Cables pass through the middle of a robot joint that is filled with oil. This part keeps the two apart. Distances run from the reducer's output face, into the joint.

- Output face: 100 mm bore, 10 mm deep, an O-ring round it, and four M6 threads on a 122 mm circle.
- Outside that face there is a recess 196 mm wide and 10 mm deep, and beyond it a 150 mm opening.
- Inside, the output's bore widens to 104 mm; then come faster-turning parts with 106 mm bores.
- A 100 × 125 × 12 mm lip seal sits at 191 to 203 mm and turns relative to this part at up to 100°/s.
- The housing ends at 222 mm.
- A cable bundle of up to 50 mm runs through and twists.
- No side load. 200 a year.

The lip seal sets the outside: 99.96 mm, which also slips into the 100 mm bore and clears the turning gear by 3 mm all round. A seal lip wears a groove in soft steel, so I choose C45, turned from hollow bar, and harden and grind the track.

The bore is 90 mm. That leaves a 5 mm wall and plenty of space for a twisting 50 mm bundle. The mouth at the flange flares to 95 mm and the far one to 92 mm, so that no edge cuts a cable.

A 140 mm flange, 8 mm thick, covers the O-ring and takes the four M6 screws; it stays inside the 10 mm recess. The tube runs 210 mm from the flange, 7 mm past the seal and 12 mm short of the housing's end. A relaxed lip is 1 to 2 mm smaller than its shaft and faces the incoming tube, so an end of 98 mm could catch it and turn it over. The last 6 mm therefore taper to 94.5 mm, the usual lead-in for this size, which enters even a 98 mm lip with 1.75 mm to spare all round; the full diameter still runs 1 mm past the seal. A 95 mm flare would cut this end away, so the flare here stops at 92 mm. That leaves a rim of 1.25 mm, and I round both its edges to 0.5 mm, for the lip and for the cables.

CAD program (FreeCAD, mm):

```python
"""Short cable tube."""

import math

import FreeCAD as App
import Part
from FreeCAD import Vector

EDGE = 0.5  # lead-in chamfer
SLIP = 0.04
CLEARANCE = {6: 6.6}


def polar(radius, angle):
    return radius * math.cos(math.radians(angle)), radius * math.sin(math.radians(angle))


def ring(diameter, count, start=0, centre=(0, 0)):
    """Evenly spaced places on a circle."""
    spots = [polar(diameter / 2, start + 360 * k / count) for k in range(count)]
    return [(centre[0] + x, centre[1] + y) for x, y in spots]


LARGE = dict(tube=150)
OUTPUT_FACE = -60
TUBE_D, TUBE_BORE, TUBE_FLANGE_D, TUBE_FLANGE = 100, 90, 140, 8
TUBE_SCREWS = ring(122, 4, 0)


def spun(points):
    outline = [Vector(r, 0, z) for r, z in points]
    face = Part.Face(Part.makePolygon(outline + outline[:1]))
    return face.revolve(Vector(0, 0, 0), Vector(0, 0, 1), 360)


def screw_holes(body, spots, thread, depth):
    holes = [Part.makeCylinder(CLEARANCE[thread] / 2, depth + 2, Vector(x, y, -depth - 1)) for x, y in spots]
    return body.cut(holes)


def cable_tube_section(size):
    """The mouths are flared for the cables, and the far end tapers to lead into the seal's lip."""
    end = size["tube"] - OUTPUT_FACE
    return [
        (TUBE_FLANGE_D / 2 - EDGE, -TUBE_FLANGE),
        (TUBE_FLANGE_D / 2, -TUBE_FLANGE + EDGE),
        (TUBE_FLANGE_D / 2, -EDGE),
        (TUBE_FLANGE_D / 2 - EDGE, 0),
        ((TUBE_D - SLIP) / 2, 0),
        ((TUBE_D - SLIP) / 2, end - 6),
        ((TUBE_D - 5.5) / 2, end),
        ((TUBE_BORE + 2) / 2, end),
        (TUBE_BORE / 2, end - 4),
        (TUBE_BORE / 2, 4 - TUBE_FLANGE),
        ((TUBE_BORE + 5) / 2, -TUBE_FLANGE),
    ]


def cable_tube(size):
    end = size["tube"] - OUTPUT_FACE
    tube = spun(cable_tube_section(size))
    rim = [e for e in tube.Edges if abs(e.CenterOfMass.z - end) < 0.001]
    tube = tube.makeFillet(EDGE, rim)  # the rim cuts neither lip nor cable
    return screw_holes(tube, TUBE_SCREWS, 6, TUBE_FLANGE)


result = cable_tube(LARGE)
Part.show(result)
```
